Each front wheel of a pull-along toy drives a cam through their common 5 mm knurled steel shaft, whose centre is 20 mm above the floor. Along the shaft from the toy's mid-plane, the cam's end face is at 15 mm and a fixed leg at 33.5 mm, with a 1 mm washer and 1 mm of play before the leg. The wheel turns with shaft and cam. It needs a tyre that grips smooth floors: a rubber O-ring of 32 mm bore and 3 mm cord is chosen. The toy's jaw passes 32 mm above the shaft, and a 12 mm finger gap must remain under it. 100,000 wheels a year; up to 135 N may rest on one.

With the shaft 20 mm up, the tyre must be 40 mm across, which also leaves the 12 mm under the jaw. The wooden rim is 38 mm, so the ring stands 1 mm proud and carries the wheel.

The ring sits in a round-bottomed groove 3 mm wide with a root of 34.2 mm. Stretched from 32 mm, it grips by its own tension and needs no glue.

The wheel fills the room between cam and washer: 33.5 − 2 − 15 = 16.5 mm. Of this, 15 mm is the disc and 1.5 mm a hub 12 mm across. The hub is pressed home against the cam, so it sets the wheel's position without a gauge and keeps the painted disc off the cam.

Beech rod is turned, grooved and bored in one chucking, which keeps rim and bore true to each other. The bore is 4.9 mm, a press fit on the shaft. The rim's edges are rounded to 1.5 mm.

CAD program (OpenSCAD, mm):

```openscad
// Front wheel. z = 0 is the disc's inner face, 16.5 mm from the toy's mid-plane; z points outward, to the leg.

$fn = 96;

EDGE = 1.5; // radius on the edges of boards and wheels
TIGHT = 0.1; // a hole in wood is this much under the knurled steel that is pressed into it
WHEEL_T = 15;
FRONT_WHEEL_D = 38;
RING_CORD = 3;
RING_PROUD = 1;
RING_BED = 0.2; // the groove's root is this much over ring_bore(), which reckons with cord of a full 3 mm, since a stretched ring thins
FRONT_WHEEL_X = 16.5; // inner face
CAM_L = 30;
FRONT_HUB_D = 12;
FRONT_HUB_L = FRONT_WHEEL_X - CAM_L / 2; // the front wheels are pressed home against the cam
FRONT_AXLE_D = 5;
CHAMFER = 0.5;
EPS = 0.01;

function ring_bore(wheel_d) = wheel_d + 2 * (RING_PROUD - RING_CORD);

module grooved_disc(diameter) {
    rotate_extrude()
        difference() {
            hull() {
                square([diameter / 2 - EDGE, WHEEL_T]);
                for (z = [EDGE, WHEEL_T - EDGE])
                    translate([diameter / 2 - EDGE, z])
                        circle(r = EDGE);
            }
            // groove
            translate([(ring_bore(diameter) + RING_BED) / 2 + RING_CORD, WHEEL_T / 2])
                hull()
                    for (side = [-1, 1])
                        translate([side * RING_CORD / 2, 0])
                            circle(d = RING_CORD);
        }
}

module hub() {
    translate([0, 0, -FRONT_HUB_L])
        hull() {
            cylinder(d = FRONT_HUB_D - 2 * CHAMFER, h = FRONT_HUB_L + EPS);
            translate([0, 0, CHAMFER])
                cylinder(d = FRONT_HUB_D, h = FRONT_HUB_L - CHAMFER + EPS);
        }
}

module wheel() {
    difference() {
        union() {
            grooved_disc(FRONT_WHEEL_D);
            hub();
        }
        translate([0, 0, -FRONT_HUB_L - EPS])
            cylinder(d = FRONT_AXLE_D - TIGHT, h = FRONT_HUB_L + WHEEL_T + 2 * EPS);
    }
}

wheel();
```
